Vacuum reaches the gripper through a soft tube, 8 mm outside and 5.5 mm inside, and this connection joins that tube to an M6 x 1 port with a flat seat. Under its spanner flats sits a sealing washer, 10.6 mm outside and 1.2 mm thick, with a rubber lip of 5.3 mm bore that should keep it on the thread while loose. The tube is pushed on by hand and must stay tight at -80 kPa indoors; 20,000 connections are needed a year.

Vacuum pulls the tube onto its seat, so one ridge is enough against handling. It is 7.1 mm across and stretches the 5.5 mm tube by 29%. In front of it a long cone leads down to a 5.3 mm tip, which enters the tube freely; behind it a short steep back drops to a 5.7 mm shank, on which the tube closes again. A cone that rises to a 7.4 mm collar checks the tube before the hexagon.

The hexagon is 11 mm across flats, and its end face of 10.8 mm covers the washer. A 4.7 mm undercut takes the washer's lip, which the 6 mm thread then holds. The air bore is 3 mm, chamfered at both ends.

Brass hexagon bar gives the flats without milling. The part is turned in two set-ups, tumbled and nickel plated. The tube's grip is still to be tested.

The model, in CadQuery:

```python
"""Hose barb."""

import math
import cadquery as cq

M6_D = 6
M6_RELIEF = 4.7  # diameter of the undercut that keeps the gasket
THREAD_FLANK = 30  # degrees
HEX_BEVEL = 30  # degrees, at both ends of a hexagon
HEX_FACE_INSET = 0.1  # the round end face lies this far inside the flats
MOUTH = 0.25  # chamfer at both ends of an air bore
BARB_BORE = 3
BARB_RELIEF_Z, BARB_SEAT_Z, BARB_HEX_TOP = 3.5, 6, 10
BARB_FLATS, BARB_CORNERS = 11, 12.4
BARB_STOP, BARB_STOP_Z = 7.4, 12  # the collar that the tube stops on
BARB_SHANK, BARB_SHANK_Z = 5.7, 13.5
BARB_RIDGE, BARB_RIDGE_Z, BARB_RIDGE_H = 7.1, 18, 0.7
BARB_BACK_R, BARB_CROWN_R = 0.6, 1.5  # the ridge is rounded toward its back and toward its cone
BARB_BACK = 0.5  # height of the ridge's steep back
BARB_TIP, BARB_TIP_Z = 5.3, 21
BARB_TIP_R = 0.5
BARB_LENGTH = 22.2


def turned_section(corners, rounded=()):
    """A half section through corners (diameter, z); rounded lists (corner, radius)."""
    points = [(d / 2, z) for d, z in corners]
    half = cq.Sketch().polygon([*points, points[0]])
    for (d, z), radius in rounded:
        half = half.reset().vertices(cq.selectors.NearestToPointSelector((d / 2, z, 0))).fillet(radius)
    return half.reset()


def hex_corners(flats, corners, z0, z1):
    """The turned outline of a hexagon from z0 to z1: bevel, corners, bevel."""
    face = flats - 2 * HEX_FACE_INSET
    drop = (corners - face) / 2 * math.tan(math.radians(HEX_BEVEL))
    return [(face, z0), (corners, z0 + drop), (corners, z1 - drop), (face, z1)]


def thread_corners(d, relief, root_z, tip_z):
    """A thread from its undercut to its tip: it rises at its flank's angle, and ends in a 45 degree chamfer."""
    lead = math.copysign((d - relief) / 2, tip_z - root_z)
    flank = lead * math.tan(math.radians(THREAD_FLANK))
    return [(relief, root_z), (d, root_z + flank), (d, tip_z - lead), (relief, tip_z)]


def bore_corners(bore, length):
    """An air bore from the top down, with a chamfer at each mouth."""
    return [(bore + 2 * MOUTH, length), (bore, length - MOUTH), (bore, MOUTH), (bore + 2 * MOUTH, 0)]


back, crown, tip = (BARB_RIDGE, BARB_RIDGE_Z), (BARB_RIDGE, BARB_RIDGE_Z + BARB_RIDGE_H), (BARB_TIP, BARB_LENGTH)
outline = [*reversed(thread_corners(M6_D, M6_RELIEF, BARB_RELIEF_Z, 0)), (M6_RELIEF, BARB_SEAT_Z),
           *hex_corners(BARB_FLATS, BARB_CORNERS, BARB_SEAT_Z, BARB_HEX_TOP),
           (BARB_STOP, BARB_HEX_TOP), (BARB_STOP, BARB_STOP_Z), (BARB_SHANK, BARB_SHANK_Z), (BARB_SHANK, BARB_RIDGE_Z - BARB_BACK),
           back, crown, (BARB_TIP, BARB_TIP_Z), tip, *bore_corners(BARB_BORE, BARB_LENGTH)]
turned = (
    cq.Workplane("XZ")
    .placeSketch(turned_section(outline, [(back, BARB_BACK_R), (crown, BARB_CROWN_R), (tip, BARB_TIP_R)]))
    .revolve(360, (0, 0, 0), (0, 1, 0))
)

result = (
    cq.Workplane("XY")
    .transformed(rotate=(0, 0, 30))
    .polygon(6, BARB_FLATS, circumscribed=True)
    .extrude(BARB_LENGTH)
    .intersect(turned)
)
```
